- The outermost of three shafts, one inside the other, that run along a robot's forearm. It takes torque from a belt pulley to a reducer.
- Datum: its rear end.
- Pulley: bore 60 mm, key 8 x 7, belt centred at 12.5 mm.
- Ball bearing 60 x 95 x 18, from 33.5 to 51.5 mm; it also locates the shaft lengthwise.
- Reducer: hollow input, bore 60 mm with keyway for 8 x 7, from 865.5 to 915.5 mm.
- Inside: a 40 mm shaft turning at up to 3,000 rpm on two needle bearings, 40 x 47 x 20, one at each end.
- Another shaft crosses outside at 113.5 mm; nothing may exceed 41 mm radius there.
- Peak 45 N m, 2,000 rpm.
- 200 a year.

Pulley, ball bearing and reducer all fit on 60 mm, so I buy hollow shafting that is hardened and ground to that size, and saw it to 914.5 mm. That leaves 1 mm before the end of the reducer's bore.

The 44 mm bore clears the inner shaft by 2 mm all round. At each end it opens to 46.98 mm, 20 mm deep, ground to hold a needle bearing. A groove of 57 mm takes a circlip in front of the ball bearing.

Torque hardly matters: 45 N m makes about 1.5 MPa in the plain tube. Whirling could matter, but the first bending speed over 0.85 m is (π / 2L²)√(EI/m) = 207 Hz, or 12,400 rpm.

Both keyways are 18 mm long and 4 mm deep. They partly lie over the needle seats, where 2.5 mm of wall remains. That is the thinnest place.

CAD program (CadQuery, mm):

```python
"""Outer shaft, along z. Its rear end, the datum, lies at z = -113.5."""

import cadquery as cq

FOREARM = 1150
LEAD_IN = 1
KEYS = {20: (6, 6, 3.5), 24: (8, 7, 4), 25: (8, 7, 4), 38: (10, 8, 5), 40: (8, 7, 4), 60: (8, 7, 4)}  # DIN 6885 by shaft: width, height, depth; small keys on the two tubes

BEARING_6012 = (60, 95, 18)
NEEDLES_40 = (40, 47, 20)
CUP_PRESS = 0.02  # a drawn cup's bore is N6, so much under its size

CIRCLIP_SLOT, CIRCLIP_GROOVE = 2.15, 57  # DIN 471
BELT_W = 20
PULLEY_W = BELT_W + 2
PULLEY_HALF = PULLEY_W / 2 + 1.5
NECK_X = FOREARM - 390
PULLEY_4_X = -101
BULKHEAD_X = -80
OUTER_D = BEARING_6012[0]
BORE = 44

# Places are x of the forearm.
START = PULLEY_4_X - PULLEY_HALF
END = NECK_X + 41
TUBE_KEY = 18
KEY_PLACES = (PULLEY_4_X, NECK_X + 24)
SEAT_D, SEAT_DEPTH = NEEDLES_40[1] - CUP_PRESS, NEEDLES_40[2]
FLANK = BULKHEAD_X + BEARING_6012[2] + CIRCLIP_SLOT  # the front flank of the circlip's groove

r, seat_r = OUTER_D / 2, SEAT_D / 2

# The half-section (r, z), with a seat and its lead-in at each end of the bore
shaft = (
    cq.Workplane("XZ")
    .polyline([
        (seat_r + LEAD_IN / 2, START),
        (r - LEAD_IN, START),
        (r, START + 2 * LEAD_IN),
        (r, END - 2 * LEAD_IN),
        (r - LEAD_IN, END),
        (seat_r + LEAD_IN / 2, END),
        (seat_r, END - LEAD_IN / 2),
        (seat_r, END - SEAT_DEPTH),
        (BORE / 2, END - SEAT_DEPTH),
        (BORE / 2, START + SEAT_DEPTH),
        (seat_r, START + SEAT_DEPTH),
        (seat_r, START + LEAD_IN / 2),
    ])
    .close()
    .revolve(360, (0, 0), (0, 1))
)

# The circlip's groove
groove = (
    cq.Workplane("XY", origin=(0, 0, FLANK - CIRCLIP_SLOT))
    .circle(r + 1)
    .circle(CIRCLIP_GROOVE / 2)
    .extrude(CIRCLIP_SLOT)
)
shaft = shaft.cut(groove)

# Round-ended keyways on the +x side
width, height, depth = KEYS[OUTER_D]
keyways = (
    cq.Workplane("YZ", origin=(r - depth, 0, 0))
    .pushPoints([(0, z) for z in KEY_PLACES])
    .slot2D(TUBE_KEY, width, 90)
    .extrude(height + 1)
)

result = shaft.cut(keyways)
```
